In an outrunner motor the cap joins the turning magnet ring to the shaft. Use the motor's mounting face as datum.

The steel ring weighs 155 g, has a 105.2 mm bore and 108 mm outside diameter, and ends at 27.5 mm. It is glued to the cap. Its magnets reach in to 101 mm diameter and up to 25 mm. The winding below rises to 27.3 mm, out to 96 mm diameter, and the bearing housing to 29 mm. The shaft has a 15.03 mm seat and a hub face at 38 mm with four M3 threads on a 24 mm circle.

Torque peaks at 8 N m, speed at 5,000 rpm. The bell must be balanced to 4 g mm, with putty. Cooling air has to pass through, and rain may. Make 480 a year.

Balance governs this part. A spigot of 105.17 mm centres the ring with 0.03 mm of play, so the ring sits at most 0.015 mm off: 155 g x 0.015 mm = 2.3 g mm, inside the 4 g mm allowed. Spigot and shaft seat are turned in one chucking to keep them concentric. The corner inside the spigot holds the balancing putty.

I use 7075-T6, light and stiff at the rim. The cap is 7 mm thick at the shaft and thins to about 3.5 mm near the ring. Its underside slopes from 31 to 28 mm and clears the winding by about 0.9 mm.

Five spokes, 9 mm wide, leave more than 5,000 mm² open for air. The milled windows have 5.5 mm corner radii, which ease the stress at the spoke roots. Four M3 screws, countersunk from beneath, carry the torque, so it doesn't depend on the press fit. From ring to cap the glue carries it: 8 N m at 52.6 mm radius is 152 N, or 0.24 MPa on the spigot's 630 mm² alone.

The model, in CadQuery:

```python
"""Rotor cap. The spigot centres the magnet ring, and the corner inside it takes the balancing putty."""

import math
import cadquery as cq

CLEAR = {2.5: 2.9, 3: 3.4, 4: 4.5, 5: 5.5, 6: 6.6, 8: 8.4}
SINK_M3 = 6.8  # countersink for ISO 10642
CAN_D = 108
CAN_TO = 27.5
CAN_BORE = 105.2
MAGNET_BORE = 101
CAP_RIM_Z, CAP_EDGE_Z, CAP_TOP, CAP_BOSS_D = 30, 31, 38, 32
CAP_SPIGOT_Z, CAP_EAVE_Z, CAP_UNDER, CAP_FLAT_D, RING_PLAY = 25.3, 28, 31, 40, 0.03
SPOKES, SPOKE_W, WINDOW_FROM, WINDOW_TO, WINDOW_R = 5, 9, 19, 50, 5.5
SEAT_D = 15
CAP_PCD = 24


def polar(r, angle):
    return r * math.cos(math.radians(angle)), r * math.sin(math.radians(angle))


def turned(points):
    """The half section of a round piece, from (radius, z)."""
    return cq.Workplane("XZ").polyline(points).close()


CAP_SCREWS = [polar(CAP_PCD / 2, a) for a in (0, 90, 180, 270)]


def windows_between(spokes, width, inner, outer, radius, first=0):
    """The openings of a spoked wheel; first is the angle of a spoke."""
    return (
        cq.Sketch()
        .circle(outer)
        .circle(inner, mode="s")
        .parray(outer, first, 360, spokes)
        .rect(2 * outer, width, mode="s")
        .reset()
        .vertices()
        .fillet(radius)
        .reset()
    )


def cap_windows():
    return windows_between(SPOKES, SPOKE_W, WINDOW_FROM, WINDOW_TO, WINDOW_R)


spigot = (CAN_BORE - RING_PLAY) / 2
half = turned([(SEAT_D / 2, CAP_UNDER), (CAP_FLAT_D / 2, CAP_UNDER), (MAGNET_BORE / 2, CAP_EAVE_Z), (MAGNET_BORE / 2, CAP_SPIGOT_Z),
               (spigot - 0.3, CAP_SPIGOT_Z), (spigot, CAP_SPIGOT_Z + 0.3), (spigot, CAN_TO), (CAN_D / 2, CAN_TO), (CAN_D / 2, CAP_RIM_Z),
               (CAN_D / 2 - 1, CAP_EDGE_Z), (CAP_BOSS_D / 2, CAP_TOP), (SEAT_D / 2 + 0.5, CAP_TOP), (SEAT_D / 2, CAP_TOP - 0.5)])
windows = cq.Workplane("XY").placeSketch(cap_windows()).extrude(CAP_TOP)

result = (
    half.revolve(360, (0, 0, 0), (0, 1, 0))
    .cut(windows)
    # the screws enter from below
    .copyWorkplane(cq.Workplane("YX", origin=(0, 0, CAP_UNDER)))
    .pushPoints(CAP_SCREWS)
    .cskHole(CLEAR[3], SINK_M3, 90)
)
```
